This liner surrounds the plasma in a 300 mm wafer etcher, returns RF current and passes spent gas to the pump. Depths (mm) run from the ledge, angles clockwise from the port, seen from above.

- Ledge: bore 563 (edge chamfered 1), recess 594, lid 6 above, relieved over screws; 18 M6 on 576 from 0°; 6 mm pins on 576 at -90°, 15°, 110°.
- Chuck: 376.8 diameter; support ring 400 outside, 125 down, ten M3 on 392 from 18°; 3.15 screw stack sunk from plasma.
- Wafer port: 336 wide, 62 down; 25 high sweep.
- Window: 40 diameter, -90°, 62 down, 400 mm² open. Gauge: 180°, 33 down.
- Two M5 lifting handles.
- Halogen and oxygen plasma, high vacuum, 120 °C, 100 K above its neighbours; 300 W into the ledge.
- Drop: 0.03 mbar at 1,000 sccm, 200 g/mol.
- Under 5 kg; 200 N hand on the inner edge.
- 200 a year.

Heat, mass and RF current all point to aluminium: 6061-T6, turned from a forged cup, since a solid disc would weigh 96 kg. Wall, flange and screen are 5 mm thick, 4.35 kg together.

Growth sets the flange holes. The bolt circle's radius gains 0.68 mm in 100 K, so M6 screws get 7.8 mm holes, and the pins run in radial slots that keep the liner centred. The rim's M3 holes are 4.5 mm, counterbored 3.5 mm to sink the screw stack.

The screen has 1,314 holes of 6.5 mm, 43,600 mm² open, for a drop near 0.019 mbar. Row counts rise outward from 144 to 180, which keeps webs between them above 2 mm. Two slits let the hot rim expand.

The wafer slot is 336 x 29 mm. Nineteen 6 mm holes give the window 537 mm² while shielding it.

Hard anodising protects everything but the seat and threads. It cracks on sharp edges, hence R0.8 on the slot.

The model, in FreeCAD:

```python
"""Liner, drawn upside down: in service Z points down. The ledge is at z = FLANGE_T, so the brief's depths are z - FLANGE_T."""

from math import cos, degrees, hypot, radians, sin, sqrt

import FreeCAD as App
import Part
from FreeCAD import Vector

HEIGHT = 130
WALL_D = 560
WALL_T = 5
FLANGE_D = 590
FLANGE_T = 5
BORE_D = 380  # passes round the chuck
SCREEN_T = 5
ROOT_R = 1.5  # between wall and flange seat
COVE_R = 2.5  # between wall and screen, on the plasma side
LEAD_R = 1.5  # on the edges that go first into the chamber and over the chuck
FLANGE_EDGE_R = 0.5
EDGE_R = 0.8  # on edges in the plasma: hard oxide cracks on sharp ones
CHAMFER = 0.4  # at the mouths of holes, for the same reason
BOLT_CIRCLE = 576
BOLT_COUNT = 18  # evenly spaced
BOLT_D = 7.8  # M6 on ISO 7089 washers, with room for the 0.7 by which the radius grows in 100 K
PIN_SLOT_W, PIN_SLOT_L = 6.15, 8  # radial, on the chamber's ISO 2338 pins of 6: the flange grows and stays centred
PIN_ANGLES = [-90, 15, 110]  # uneven, so that the liner seats one way only
PIN_LEAD_IN = 1  # on the seat side
LIFT_THREAD = 5  # two opposite M5 holes for lifting handles
LIFT_ANGLES = [-50, 130]
HOLE_D = 6.5
FIRST_ROW_R = 205
ROW_PITCH = 9.1
SECTORS = 18
BANDS = [(2, 8, 0), (3, 9, 0.5), (3, 10, 0)]
RIM_CIRCLE = 392
RIM_COUNT = 10
RIM_START = 180 / RIM_COUNT
RIM_HOLE_D = 4.5  # with room for the 0.5 by which the radius grows in 100 K
RIM_SEAT_D, RIM_SEAT_DEPTH = 8.5, 3.5  # sink washer, head and a ceramic cap of 1 below the plasma face
SLIT_W = 1  # from the bore into the first row, to relieve the hot rim
SLIT_COUNT = 2
SLOT_W = 336  # the width of the chamber's wafer port
SLOT_H = 29  # passes blade and wafer with their lift; lower than the port, which is 50 high
SLOT_R = 6
SLOT_Z = 67
PORT_HOLE_D = 6
WINDOW_COLUMNS = [3, 4, 5, 4, 3]  # hexagon of holes before the endpoint window, level with the slot
WINDOW_ANGLE = -90
WINDOW_PITCH = 8
GAUGE_ANGLE, GAUGE_Z = 180, 38  # one hole to the pressure gauge, opposite the slot
WALL_R = WALL_D / 2
INSIDE_R = WALL_R - WALL_T
SCREEN_Z = HEIGHT - SCREEN_T
SECTION = [
    (INSIDE_R, 0, EDGE_R),
    (FLANGE_D / 2, 0, FLANGE_EDGE_R),
    (FLANGE_D / 2, FLANGE_T, FLANGE_EDGE_R),
    (WALL_R, FLANGE_T, ROOT_R),
    (WALL_R, HEIGHT, LEAD_R),
    (BORE_D / 2, HEIGHT, LEAD_R),
    (BORE_D / 2, SCREEN_Z, EDGE_R),
    (INSIDE_R, SCREEN_Z, COVE_R),
]
ORIGIN = Vector(0, 0, 0)
X_AXIS = Vector(1, 0, 0)
Z_AXIS = Vector(0, 0, 1)


def polar(radius, angle):
    return radius * cos(radians(angle)), radius * sin(radians(angle))


def polar_copies(shape, count, start=0):
    """Copies of a shape, evenly spaced about Z."""
    return [shape.rotated(ORIGIN, Z_AXIS, start + i * 360 / count) for i in range(count)]


def screen_rows():
    """Radius, number of holes and first angle of each row of the screen."""
    rows = [(count * SECTORS, stagger) for n, count, stagger in BANDS for _ in range(n)]
    return [(FIRST_ROW_R + i * ROW_PITCH, count, stagger * 360 / count) for i, (count, stagger) in enumerate(rows)]


def sector_rows():
    """The holes (x, y) of one sector of the screen, row by row."""
    return [[polar(r, start + k * 360 / count) for k in range(count // SECTORS)] for r, count, start in screen_rows()]


def wall_holes():
    """The holes (angle, z) to the pressure gauge and before the endpoint window."""
    middle = len(WINDOW_COLUMNS) // 2
    step = degrees(WINDOW_PITCH * cos(radians(30)) / INSIDE_R)
    return [(GAUGE_ANGLE, GAUGE_Z)] + [
        (WINDOW_ANGLE + (i - middle) * step, SLOT_Z + (k - (count - 1) / 2) * WINDOW_PITCH)
        for i, count in enumerate(WINDOW_COLUMNS)
        for k in range(count)
    ]


def revolved(corners):
    """A body about Z, from the corners (r, z, rounding) of its half section; only square corners are rounded."""
    points = [Vector(r, 0, z) for r, z, _ in corners]
    arcs = []
    for i, point in enumerate(points):
        rounding = corners[i][2]
        before = (points[i - 1] - point).normalize()
        after = (points[(i + 1) % len(points)] - point).normalize()
        middle = point + (before + after) * (rounding * (1 - sqrt(0.5)))
        arcs.append((point + before * rounding, middle, point + after * rounding))
    edges = []
    for i, (start, middle, end) in enumerate(arcs):
        edges.append(Part.makeLine(arcs[i - 1][2], start))
        if corners[i][2]:
            edges.append(Part.Arc(start, middle, end).toShape())
    return Part.Face(Part.Wire(edges)).revolve(ORIGIN, Z_AXIS, 360)


def chamfered_hole(diameter, length):
    """The room of a hole from z = 0 to length; its chamfers run out past both faces."""
    r, past = diameter / 2, CHAMFER / 2
    mouth = r + CHAMFER + past
    half = [(0, -past), (mouth, -past), (r, CHAMFER)]
    return revolved([(x, z, 0) for x, z in half] + [(x, length - z, 0) for x, z in reversed(half)])


def pin_slot():
    """The room of a locating slot along X, centred on Z."""
    r = PIN_SLOT_W / 2
    x = PIN_SLOT_L / 2 - r
    edges = [
        Part.makeLine(Vector(-x, -r, 0), Vector(x, -r, 0)),
        Part.Arc(Vector(x, -r, 0), Vector(x + r, 0, 0), Vector(x, r, 0)).toShape(),
        Part.makeLine(Vector(x, r, 0), Vector(-x, r, 0)),
        Part.Arc(Vector(-x, r, 0), Vector(-x - r, 0, 0), Vector(-x, -r, 0)).toShape(),
    ]
    return Part.Face(Part.Wire(edges)).extrude(Vector(0, 0, FLANGE_T))


bolt_hole = chamfered_hole(BOLT_D, FLANGE_T)
wall_hole = chamfered_hole(PORT_HOLE_D, WALL_T)

# Flange, wall and screen, with the seam opposite the wafer slot
liner = revolved(SECTION).rotated(ORIGIN, Z_AXIS, 180)

# Wafer slot, rounded on both faces of the wall
slot = Part.makeBox(FLANGE_D / 2, SLOT_W, SLOT_H, Vector(0, -SLOT_W / 2, SLOT_Z - SLOT_H / 2))
slot = slot.makeFillet(SLOT_R, [e for e in slot.Edges if e.BoundBox.XLength > 1])
liner = liner.cut(slot)
wall = sorted(liner.Faces, key=lambda face: face.Area)[-2:]
liner = liner.makeFillet(EDGE_R, [e for face in wall for e in face.Edges if abs(e.CenterOfMass.z - SLOT_Z) < SLOT_H])

# Locating slots
pin_room = pin_slot().translated(Vector(BOLT_CIRCLE / 2, 0, 0))
liner = liner.cut([pin_room.rotated(ORIGIN, Z_AXIS, angle) for angle in PIN_ANGLES])
for z, size in [(FLANGE_T, PIN_LEAD_IN), (0, CHAMFER)]:
    # the round edges of the flange have their centres on the axis
    mouths = [
        e
        for e in liner.Edges
        if abs(e.CenterOfMass.z - z) < 0.001 and hypot(e.CenterOfMass.x, e.CenterOfMass.y) > INSIDE_R
    ]
    liner = liner.makeChamfer(size, mouths)

# Bolt holes and lifting threads
liner = liner.cut(polar_copies(bolt_hole.translated(Vector(BOLT_CIRCLE / 2, 0, 0)), BOLT_COUNT))
liner = liner.cut(
    [Part.makeCylinder(LIFT_THREAD / 2, FLANGE_T, Vector(*polar(BOLT_CIRCLE / 2, angle), 0)) for angle in LIFT_ANGLES]
)

# Gauge hole and endpoint window, square to the wall
wall_hole = wall_hole.rotated(ORIGIN, X_AXIS, -90)  # along +Y
liner = liner.cut(
    [wall_hole.translated(Vector(0, INSIDE_R, z)).rotated(ORIGIN, Z_AXIS, angle - 90) for angle, z in wall_holes()]
)

# Screw holes in the rim
rim_hole = revolved(
    [
        (0, 0, 0),
        (RIM_SEAT_D / 2 + CHAMFER, 0, 0),
        (RIM_SEAT_D / 2, CHAMFER, 0),
        (RIM_SEAT_D / 2, RIM_SEAT_DEPTH, 0),
        (RIM_HOLE_D / 2, RIM_SEAT_DEPTH, 0),
        (RIM_HOLE_D / 2, SCREEN_T, 0),
        (0, SCREEN_T, 0),
    ]
)
liner = liner.cut(polar_copies(rim_hole.translated(Vector(RIM_CIRCLE / 2, 0, SCREEN_Z)), RIM_COUNT, RIM_START))

# Slits in the rim
slit = Part.makeBox(FIRST_ROW_R, SLIT_W, SCREEN_T, Vector(0, -SLIT_W / 2, SCREEN_Z))
liner = liner.cut(polar_copies(slit, SLIT_COUNT))

# Pumping holes; CHAMFER is machined at both mouths of each, but not drawn
sector = Part.makeCompound(
    [
        Part.makeCylinder(HOLE_D / 2, SCREEN_T, Vector(x, y, HEIGHT), Vector(0, 0, -1))
        for row in sector_rows()
        for x, y in row
    ]
)
liner = liner.cut(Part.makeCompound(polar_copies(sector, SECTORS)))

result = liner
Part.show(result)
```
